Design the piece that joins a robot arm's foot to its drive sprocket and carries that end of the arm on a fixed 20 mm axle, under peaks of 153 N m and 2.8 kN of chain pull. Taking the outer face of the arm's foot as datum, the foot has a 36 mm opening 3 mm deep, then a 31.99 mm bore, and six M5 bolts on a 47.6 mm circle; the sprocket, 4 mm thick with a 36.1 mm hole and the same circle, has its inner face 12 mm out. A double-row bearing, 20 x 32 x 10 mm, must end 17.5 mm out, where a spacer meets it; use is indoors, and four are needed a year.

Everything here is concentric, so the hub is turned from 6061 bar and only its bolt holes are drilled in a jig.

A 31.95 mm spigot, 8 mm long, passes the 3 mm opening and enters the foot's bore by 5 mm, which centres the hub on the arm. A 60 mm flange, 12 mm thick, sets the sprocket's distance, and a 36 mm pilot centres it.

The bearing sits 8.5 mm deep in the outer face, so 1.5 mm stands proud for the spacer. Its middle is then 1.5 mm from the sprocket's, and the chain's 2.8 kN goes almost straight into the axle without tilting the arm. The pilot keeps 2 mm of wall round it. Behind the bearing the bore narrows to 26 mm, clear of the axle.

Six through bolts carry the torque, 153 / 0.0238 / 6 = 1.1 kN each, so their holes are a close 5.2 mm.

The model, in OpenSCAD:

```openscad
// Shoulder hub. Its spigot sits in the foot block; its bearing lies under the sprocket, in line with the chain's pull.

$fn = 192;
eps = 0.01;

LEAD_IN = 0.4;
BOLT_HOLE = 5.2;  // a close fit on M5, where bolts carry torque
HUB_CIRCLE = 47.6;  // plate sprockets' 1.875 inch circle
HUB_HOLES = 6;
HUB_PILOT = 36;
BEARING_D = 32;
BEARING_T = 10;
SEAT = BEARING_D - 0.01;  // a light press
HEAVY_T = 4;
ARM_FLANGE = 1.5;
SHOULDER_HUB_T = 12;
SHOULDER_SPIGOT = [31.95, 8];  // diameter, length

HUB_BORE = 26;
HUB_SEAT_DEPTH = BEARING_T - ARM_FLANGE;
HUB_D = 60;
TOP = SHOULDER_HUB_T + HEAVY_T;

// The turned piece, with both ends chamfered.
module shoulder_hub() {
    spigot_r = SHOULDER_SPIGOT[0] / 2;
    bottom = -SHOULDER_SPIGOT[1];
    pilot_r = HUB_PILOT / 2;
    rotate_extrude()
        polygon([
            [0, bottom],
            [spigot_r - LEAD_IN, bottom],
            [spigot_r, bottom + LEAD_IN],
            [spigot_r, 0],
            [HUB_D / 2, 0],
            [HUB_D / 2, SHOULDER_HUB_T],
            [pilot_r, SHOULDER_HUB_T],
            [pilot_r, TOP - LEAD_IN],
            [pilot_r - LEAD_IN, TOP],
            [0, TOP]
        ]);
}

// A seat for an arm bearing in the face at z.
module bearing_pocket(z, depth = HUB_SEAT_DEPTH) {
    r = SEAT / 2;
    rotate_extrude()
        polygon([
            [0, z - depth],
            [r, z - depth],
            [r, z - LEAD_IN],
            [r + LEAD_IN + eps, z + eps],
            [0, z + eps]
        ]);
}

difference() {
    shoulder_hub();

    translate([0, 0, -SHOULDER_SPIGOT[1] - 1])
        cylinder(d = HUB_BORE, h = SHOULDER_SPIGOT[1] + TOP + 2);

    bearing_pocket(TOP);

    for (k = [0 : HUB_HOLES - 1])
        rotate([0, 0, 360 * k / HUB_HOLES])
            translate([HUB_CIRCLE / 2, 0, -1])
                cylinder(d = BOLT_HOLE, h = SHOULDER_HUB_T + 2);
}
```
